Closing the rear of a gear pump's body is this part's job; it also backs up a floating bearing block. Datum: joint face, midway between the gear axes at y ±17; inlet at -x.

- Body face: 86 x 101, 84 long. Its O-ring seals on this part's joint face, from a groove 2.5 wide that runs at R23.25 round each axis and straight between.
- Four M10 x 115 bolts at x ±29, y ±28.5, on washers 18.1 x 2.2, must pass 12.5 to 14 beyond the body's far end.
- Dowels, 5 diameter, enter 6 at y ±45.5; allow for error in their spacing.
- Oil pushes with up to 43 kN, 53 kN at peaks.
- A seal needs a groove 3 x 1.7, fed at 170 bar from x 13 to 16, y 0. Its inner wall: R12.8 round each axis; R5.23 between, centred x -6; legs 1.5 outboard, ending x -21.5.
- A workshop must get it off without marking the sealing face.
- 41 mm of room behind the joint, bolt heads included.
- 20,000 a year.

Bending sets the thickness. Treated as a beam over the 58 between bolt rows, with the oil on the middle 40 that the gear chambers span, 43 kN gives 43 / 2 x (29 - 10) = 409 Nm. With 15 thick less the 1.7 groove, on a height of 101, that is about 137 MPa, and 169 MPa at peaks. Heat-treated A356, which yields at about 180 MPa, can carry it, with little to spare at peaks; fatigue needs a test. The centre is raised to 17, where bending is greatest.

Such thick walls suit gravity die casting better than pressure casting, which traps gas. The sides have 2° of draft and rounded edges. Only the joint face, its groove, the holes and the bolt seats are machined.

The seats stand at 15.5 and are 18.5 across at the top, enough for the whole washer. The bolts then reach 115 - 2.2 - 15.5 - 84 = 13.3 past the body. Heads end 24.1 behind the joint.

Two notches in each side edge, 11 wide and 3.5 high, take a lever well outside the sealing area. One dowel has a hole of 5.03, the other a slot.

CAD program (CadQuery, mm):

```python
"""Cover."""

import math
import cadquery as cq

CENTRES = 34
CHAMBER_D = 40
BODY_H = 101
CROWN_R, LOBE_R, CROWN_BLEND = 45, 11.5, 15
WAIST_W = 32
BOLT_X, BOLT_Y = 29, 28.5
BOLTS = [(x, y) for y in (BOLT_Y, -BOLT_Y) for x in (-BOLT_X, BOLT_X)]
BOLT_HOLE_D = 11
DOWEL_Y = 45.5
DOWELS = [(0, DOWEL_Y), (0, -DOWEL_Y)]
DOWEL_OUT = 6
DOWEL_SLIP_D = 5.03
DOWEL_SLOT_L = 6  # one dowel sits in a slot, which takes up error in their spacing
DOWEL_SLIP_DEPTH = DOWEL_OUT + 2
COVER_W, COVER_T, COVER_ROUND, SIDE_H, SIDE_ROUND = 85, 15, 3, 59, 2.5
COVER_PARTING, DIE_DRAFT = 8, 2
SEAT_D, SEAT_H = 19, 15.5  # a little higher, so that the bolts end short of the tap's lead in the flange
BOSS_H, BOSS_L, BOSS_R, BOSS_SLOPE, BOSS_ROUND, BOSS_SHOULDER, SCALLOP_R = 17, 76, 34, 50, 3, 8, 12.5
NOTCH_Y, NOTCH_W, NOTCH_IN, NOTCH_H, NOTCH_R, SLIT_H = 17.5, 11, 6, 3.5, 3, 1
TRACK_R, TRACK_W, TRACK_DEPTH, TONGUE_X = 12.8, 3, 1.7, 6
LEG_X, LEG_Y = CHAMBER_D / 2, 1.5  # from a gear's axis; the legs end on the body's face, inside its O-ring
FEED_X, FEED_Y = 10, 5.5  # where outlet oil from the waist enters the groove
FEED = [(FEED_X, FEED_Y), ((WAIST_W - TRACK_W) / 2, 0), (FEED_X, -FEED_Y)]


def tan(degrees):
    return math.tan(math.radians(degrees))


def drafted(outline, start, end, angle):
    """The outline at z = start, narrowing on its way to z = end."""
    inset = abs(end - start) * tan(angle)
    wires = [
        outline(0).moved(cq.Location((0, 0, start))),
        outline(inset).moved(cq.Location((0, 0, end))),
    ]
    return cq.Workplane(obj=cq.Solid.makeLoft(wires, True))


def parted(outline, low, parting, high, angle):
    """A prism with draft both ways from its parting."""
    return drafted(outline, parting, low, angle).union(drafted(outline, parting, high, angle))


def rounded(width, height, radius):
    """A rounded rectangle, as a function of its inset."""
    return lambda inset: (
        cq.Workplane().rect(width - 2 * radius, height - 2 * radius).offset2D(radius - inset).val()
    )


def upright_slot(length, width):
    """A slot along y, as a function of its inset."""
    return lambda inset: cq.Workplane().slot2D(length - 2 * inset, width - 2 * inset, 90).val()


def blend_ends(crown_y, crown_r, bolt_r, to_crown, to_bolt):
    """Ends, on the arc round a bolt and on the crown, of a blend centred so far from their centres."""
    dx, dy = BOLT_X, BOLT_Y - crown_y
    apart = math.hypot(dx, dy)
    angle = math.atan2(dy, dx) + math.acos((to_crown**2 + apart**2 - to_bolt**2) / (2 * to_crown * apart))
    x, y = to_crown * math.cos(angle), crown_y + to_crown * math.sin(angle)
    on_bolt = (BOLT_X + (x - BOLT_X) * bolt_r / to_bolt, BOLT_Y + (y - BOLT_Y) * bolt_r / to_bolt)
    on_crown = (x * crown_r / to_crown, crown_y + (y - crown_y) * crown_r / to_crown)
    return on_bolt, on_crown


def crowned_outline(inset):
    """Two crowns and four bolt lobes: common to body, cover and flange."""
    side = BOLT_X + LOBE_R - inset
    (lx, ly), (cx, cy) = blend_ends(
        BODY_H / 2 - CROWN_R, CROWN_R - inset, LOBE_R - inset, CROWN_R + CROWN_BLEND, LOBE_R + CROWN_BLEND
    )
    outline = cq.Workplane().moveTo(side, -BOLT_Y)
    for s in (1, -1):
        outline = (
            outline.lineTo(s * side, s * BOLT_Y)
            .tangentArcPoint((s * lx, s * ly), relative=False)
            .tangentArcPoint((s * cx, s * cy), relative=False)
            .tangentArcPoint((-s * cx, s * cy), relative=False)
            .tangentArcPoint((-s * lx, s * ly), relative=False)
            .tangentArcPoint((-s * side, s * BOLT_Y), relative=False)
        )
    return outline.close().val()


def boss_outline(inset):
    """The raised centre in plan, scalloped round the bolts."""
    end, edge = COVER_W / 2 + SCALLOP_R - inset, BOLT_Y - SCALLOP_R - inset
    blend = 2 * BOSS_ROUND
    (lx, ly), (cx, cy) = blend_ends(
        BOSS_L / 2 - BOSS_R, BOSS_R - inset, SCALLOP_R + inset, BOSS_R - blend, SCALLOP_R + blend
    )
    outline = cq.Workplane().moveTo(end, -edge)
    for s in (1, -1):
        outline = (
            outline.lineTo(s * end, s * edge)
            .lineTo(s * BOLT_X, s * edge)
            .tangentArcPoint((s * lx, s * ly), relative=False)
            .tangentArcPoint((s * cx, s * cy), relative=False)
            .tangentArcPoint((-s * cx, s * cy), relative=False)
            .tangentArcPoint((-s * lx, s * ly), relative=False)
            .tangentArcPoint((-s * BOLT_X, s * edge), relative=False)
            .lineTo(-s * end, s * edge)
        )
    return outline.close().val()


def track_outline():
    """The 3: the tongue, a lobe round each bush, and two legs."""
    r, leg_y = TRACK_R + TRACK_W / 2, LEG_Y + TRACK_W / 2
    start = -math.pi / 2 - math.atan(2 * TONGUE_X / CENTRES)
    end = math.pi - math.asin(leg_y / r)
    (sx, sy), (mx, my), (ex, ey) = [
        (r * math.cos(a), CENTRES / 2 + r * math.sin(a)) for a in (start, (start + end) / 2, end)
    ]
    tongue_r = math.hypot(TONGUE_X, CENTRES / 2) - r
    return (
        cq.Workplane()
        .moveTo(-LEG_X, ey)
        .lineTo(ex, ey)
        .threePointArc((mx, my), (sx, sy))
        .threePointArc((-TONGUE_X - tongue_r, 0), (sx, -sy))
        .threePointArc((mx, -my), (ex, -ey))
        .lineTo(-LEG_X, -ey)
        .offset2D(TRACK_W / 2)
    )


def joint_rooms():
    """Cut into the joint faces of flange and cover, above z = 0."""
    # seal groove, fed with outlet oil
    groove = track_outline().extrude(TRACK_DEPTH)
    feed = cq.Workplane().polyline(FEED).offset2D(TRACK_W / 2).extrude(TRACK_DEPTH)
    hole = cq.Workplane().pushPoints(DOWELS[:1]).circle(DOWEL_SLIP_D / 2).extrude(DOWEL_SLIP_DEPTH)
    slot = (
        cq.Workplane().pushPoints(DOWELS[1:]).slot2D(DOWEL_SLOT_L, DOWEL_SLIP_D, 90).extrude(DOWEL_SLIP_DEPTH)
    )
    return groove.union(feed).union(hole).union(slot)


def cover_centre():
    """The raised centre, scalloped round the bolts and rounded down into the two flat sides."""
    sides = parted(rounded(COVER_W, SIDE_H, SIDE_ROUND), 0, COVER_PARTING, 2 * COVER_T, DIE_DRAFT).union(
        parted(upright_slot(BODY_H - 4 * COVER_ROUND, 2 * BOSS_R), 0, COVER_PARTING, 2 * COVER_T, DIE_DRAFT)
    )
    shoulders = (
        cq.Workplane().box(COVER_W + 0.1, BODY_H, 2 * BOSS_H + 0.1).edges("|Y").fillet(BOSS_SHOULDER)
    )
    return (
        cq.Workplane()
        .cylinder(2 * COVER_T, BODY_H)
        .union(drafted(boss_outline, COVER_T, BOSS_H, BOSS_SLOPE))
        .edges()
        .filter(lambda e: e.BoundingBox().zlen < 0.1 and abs(e.Center().y) > 1)
        .fillet(BOSS_ROUND)
        .intersect(sides)
        .intersect(shoulders)
    )


def cover_notches():
    """Two prising notches in one edge of the joint face, and the slit between them."""
    slit = cq.Workplane().rect(NOTCH_IN, 2 * NOTCH_Y).extrude(SLIT_H, taper=DIE_DRAFT)
    return (
        drafted(rounded(2 * NOTCH_IN, NOTCH_W, NOTCH_R), 0, NOTCH_H, DIE_DRAFT)
        .faces(">Z")
        .edges()
        .fillet(NOTCH_R / 2)
        .translate((0, NOTCH_Y, 0))
        .mirror("XZ", union=True)
        .union(slit)
    )


def cover_casting():
    """The cover without its holes; z = 0 is the joint face."""
    notches = cover_notches()
    seats = (  # bolt seats
        cq.Workplane("XY", origin=(0, 0, COVER_PARTING))
        .pushPoints(BOLTS)
        .circle(SEAT_D / 2)
        .extrude(SEAT_H - COVER_PARTING, taper=DIE_DRAFT)
    )
    return (
        parted(crowned_outline, 0, COVER_PARTING, COVER_T, DIE_DRAFT)
        .faces(">Z")
        .edges()
        .fillet(COVER_ROUND)
        .union(cover_centre())
        .union(seats)
        .cut(notches.translate((COVER_W / 2, 0, 0)))
        .cut(notches.translate((-COVER_W / 2, 0, 0)))  # the same on the inlet side
    )


bolt_holes = cq.Workplane().pushPoints(BOLTS).circle(BOLT_HOLE_D / 2).extrude(2 * BOSS_H, both=True)

result = cover_casting().cut(bolt_holes).cut(joint_rooms())
```
